When a wheel of a small indoor robot hits a sill, a rubber buffer above its arm takes up the last of the travel, and this piece holds that buffer under a 4 mm steel deck. The buffer is 20 mm across with an M6 stud 18 mm long, and its seat must lie 53.5 mm below the deck's underside; an M5 × 12 screw comes down through the deck on the same axis. The buffer pushes up with 177 N at full travel, a 12 mm steel stop stands 20 mm away between centres, the space is dry but unheated in transport, and 2,000 are needed a year.

A plain round post with a thread in each end is enough, turned from 12 mm free-cutting bright bar and zinc plated. The diameter leaves 3 mm of wall round the M6 thread and about 8 mm to the neighbouring post. The load is no issue: 177 N on the ring round the thread is 2 MPa.

Length is the dimension that counts, because it sets when the buffer meets the arm. It is 53.5 mm between faced ends. The lower thread is 20 mm deep, so the 18 mm stud seats on its plate and not on the bottom of the hole. The upper thread is 16 mm deep for the 8 mm of screw that come through the deck. About 7 mm of solid steel stay between the drill points. Both rims have a 0.5 mm chamfer.

The part in CadQuery (millimetres):

```python
"""Bump post. The buffer's seat lies on z = 0, and the top meets the deck's underside. DECK_Z, AXLE_Z and BUMP_POST_Z are heights above the floor."""

import cadquery as cq

DECK_Z = 186
WHEEL_D = 165
AXLE_Z = WHEEL_D / 2
ARM_BACK = 26
BUFFER_H = 15
BUFFER_STUD = 18
BUMP_POST_D = 12
BUFFER_GAP = 9
BUMP_POST_Z = AXLE_Z + ARM_BACK + BUFFER_GAP + BUFFER_H
POST_EDGE = 0.5
TAP_DEPTH, TAP_DRILL_DEPTH, M5_CORE, M6_CORE = 16, 20, 4.2, 5


def blind_thread(diameter, core, depth, drilled):
    """A tapped hole that goes up from z = 0 and ends in the drill's point."""
    return (
        cq.Workplane("XZ")
        .polyline([(0, 0), (diameter / 2, 0), (diameter / 2, depth), (core / 2, depth), (core / 2, drilled), (0, drilled + 0.3 * core)])
        .close()
        .revolve(360, (0, 0, 0), (0, 1, 0))
    )


BUMP_POST_L = DECK_Z - BUMP_POST_Z
M5_END = (5, M5_CORE, TAP_DEPTH, TAP_DRILL_DEPTH)
BUFFER_END = (6, M6_CORE, BUFFER_STUD + 2, BUFFER_STUD + 6)
diameter = BUMP_POST_D
length = BUMP_POST_L
lower = BUFFER_END
upper = M5_END

result = (
    cq.Workplane("XY")
    .circle(diameter / 2)
    .extrude(length)
    .edges("%CIRCLE")
    .chamfer(POST_EDGE)
    .cut(blind_thread(*lower))
    .cut(blind_thread(*upper).rotate((0, 0, 0), (1, 0, 0), 180).translate((0, 0, length)))
)
```
